An energy chain feeds the moving deck of a lift, and its moving end has to ride on one of the lift's arms. The arm's outer face has two M4 threads, 15 mm apart vertically; take the point midway between them as datum. The chain's end link must sit flat, facing forwards, on a plane 16 mm behind the datum, with its centre 21 mm out from the arm. The link is 22 mm wide and 32 mm high, and has two 4.5 mm holes 15 mm apart vertically. A fixed sheet wall passes 35 mm out from the arm's face. Chain and cable weigh little: use 20 N, up or down, over a 600 mm stroke. Only one per robot, so 300 a year.

The two faces to be joined stand at right angles, which makes this a folded angle. It is laser-cut from 3 mm S235, bent once and zinc plated.

One leg lies on the arm, 25 mm long, with two 4.5 mm clearance holes. The other reaches 32 mm out, covers the link's full width and stays 3 mm clear of the fixed wall. The height is 32 mm, the same as the link, so the link is backed all over.

Strength is no question: 20 N at 21 mm is 0.4 N m. The 3 mm is set by the M4 threads cut in the outer leg. They get four turns, enough for so light a chain, and no loose nuts are needed behind it. Both pairs of holes lie well away from the bend, so folding doesn't pull them oval.

CAD program (CadQuery, mm):

```python
"""Chain bracket. Carries the chain's moving link beside its arm.

The datum between the arm's threads lies at (-138, 253, 0); -x points out from the arm, +y backwards and z up"""

import cadquery as cq

BRACKET_T = 3
CARRIAGE_X = 126
ARM_T = 12
CHAIN_X = -159
CHAIN_Y = 260
CHAIN_OUT = (22, 18)
LINK_L = 32
CHAIN_SCREW_PITCH = 15
LINK_Y = CHAIN_Y + CHAIN_OUT[1] / 2
CHAIN_BRACKET_SCREWS = [(253, s * CHAIN_SCREW_PITCH / 2) for s in (-1, 1)]
CLEAR = {3: 3.4, 4: 4.5, 5: 5.5, 6: 6.6, 8: 9}

ARM_OUT = CARRIAGE_X + ARM_T
LINK_SCREWS = [(CHAIN_X, s * CHAIN_SCREW_PITCH / 2) for s in (-1, 1)]

back, front = LINK_Y + BRACKET_T, CHAIN_BRACKET_SCREWS[0][0] - 6
end = CHAIN_X - CHAIN_OUT[0] / 2

bracket = (
    cq.Workplane("XY")
    .polyline(
        [
            (-ARM_OUT, front),
            (-ARM_OUT, back),
            (end, back),
            (end, back - BRACKET_T),
            (-ARM_OUT - BRACKET_T, back - BRACKET_T),
            (-ARM_OUT - BRACKET_T, front),
        ]
    )
    .close()
    .extrude(LINK_L / 2, both=True)
    .edges(cq.selectors.NearestToPointSelector((-ARM_OUT, back, 0)))
    .fillet(2 * BRACKET_T)
    .edges(cq.selectors.NearestToPointSelector((-ARM_OUT - BRACKET_T, back - BRACKET_T, 0)))
    .fillet(BRACKET_T)
)

arm_holes = (
    cq.Workplane("YZ", origin=(-ARM_OUT, 0, 0))
    .pushPoints(CHAIN_BRACKET_SCREWS)
    .circle(CLEAR[4] / 2)
    .extrude(-BRACKET_T)
)
link_holes = (
    cq.Workplane("XZ", origin=(0, back, 0))
    .pushPoints(LINK_SCREWS)
    .circle(4 / 2)
    .extrude(BRACKET_T)
)

result = bracket.cut(arm_holes).cut(link_holes)
```
